This shaft carries a belt's return pulley and turns with it in two ball bearings. Distances run from the pulley's middle.

- Pulley: steel, 31 mm long, bore 12 mm H6, no key.
- Bearings: 6000 (10 × 26 × 8 mm). The left one rests against the pulley's end at −15.5 mm, with a spring washer outside it. The right one rests against its seat's floor at +24.9 mm and must hold the pulley in place sideways.
- A right-hand inner ring is about 15 mm across its shoulder; nothing that turns may touch the outer ring.
- Beyond each seat's floor (±24.9 mm) there is 1 mm free.
- Belt load: 718 N at worst, across the shaft at the pulley's middle. Speed up to 1500 rpm.
- Grease-free, dry surroundings.
- Quantity: 1,000 a year.

The load is modest. The left bearing carries about 371 N, 19.5 mm from the pulley's middle, so the 12 mm section bends at 371 × 19.5 / 170 = 43 MPa. C45 takes that with ease as a turning load, so the fits decide the work: the shaft is turned from both ends, then journals and pulley seat are ground between the 60° centres.

The pulley seat is 12.02 mm, a press fit that needs no key because the pulley drives nothing. The journals are 10.004 mm, a light press for inner rings that turn.

Between the pulley's right end and the right bearing there are 1.4 mm to fill. A 14 mm collar does it and stays within the inner ring's shoulder. On the left the seat ends 0.3 mm inside the pulley, so that the bearing meets the pulley and not the shaft's step. The shaft is 48.4 mm long and is blackened.

CAD program (CadQuery, mm):

```python
"""Idle shaft."""

import math
import cadquery as cq

LEAD_IN = 0.5
PRESS = 0.02
DRIVE_BORE = 12
DRIVE_W = 31
BEARING_6000 = (10, 26, 8)
SMALL_JOURNAL_D = BEARING_6000[0] + 0.004
WAVE_H = 1.4
PULLEY_SEAT_D, PULLEY_STEP_X = DRIVE_BORE + PRESS, 0.3 - DRIVE_W / 2
LEFT_BEARING_X = -DRIVE_W / 2 - BEARING_6000[2]
SEAT_FLOOR_X = LEFT_BEARING_X - WAVE_H
IDLE_COLLAR_D = 14
IDLE_COLLAR_X = -SEAT_FLOOR_X - BEARING_6000[2]
CENTRE_D, CENTRE_ANGLE = 3, 60


def turned(profile):
    """Revolves (radius, z) corners about z."""
    return cq.Workplane("XZ").polyline(profile).close().revolve(360, (0, 0, 0), (0, 1, 0))


def pulley_end(collar_d, stock):
    """(radius, z) from the shaft's left end to the collar; stock lies on journals and seat until they are ground."""
    journal, fit_r, step = SMALL_JOURNAL_D / 2 + stock, PULLEY_SEAT_D / 2 + stock, PULLEY_STEP_X
    return [(journal - LEAD_IN, LEFT_BEARING_X), (journal, LEFT_BEARING_X + LEAD_IN), (journal, step), (fit_r - LEAD_IN, step), (fit_r, step + LEAD_IN),
            (fit_r, DRIVE_W / 2), (collar_d / 2, DRIVE_W / 2)]


def idle_shaft_profile(stock=0):
    journal, end = SMALL_JOURNAL_D / 2 + stock, IDLE_COLLAR_X + BEARING_6000[2]
    return [*pulley_end(IDLE_COLLAR_D, stock), (IDLE_COLLAR_D / 2, IDLE_COLLAR_X), (journal, IDLE_COLLAR_X), (journal, end - LEAD_IN), (journal - LEAD_IN, end)]


def between_centres(profile):
    start, end, centre = profile[0][1], profile[-1][1], CENTRE_D / 2 / math.tan(math.radians(CENTRE_ANGLE / 2))
    return turned([(0, start + centre), (CENTRE_D / 2, start), *profile, (CENTRE_D / 2, end), (0, end - centre)])


result = between_centres(idle_shaft_profile())
```
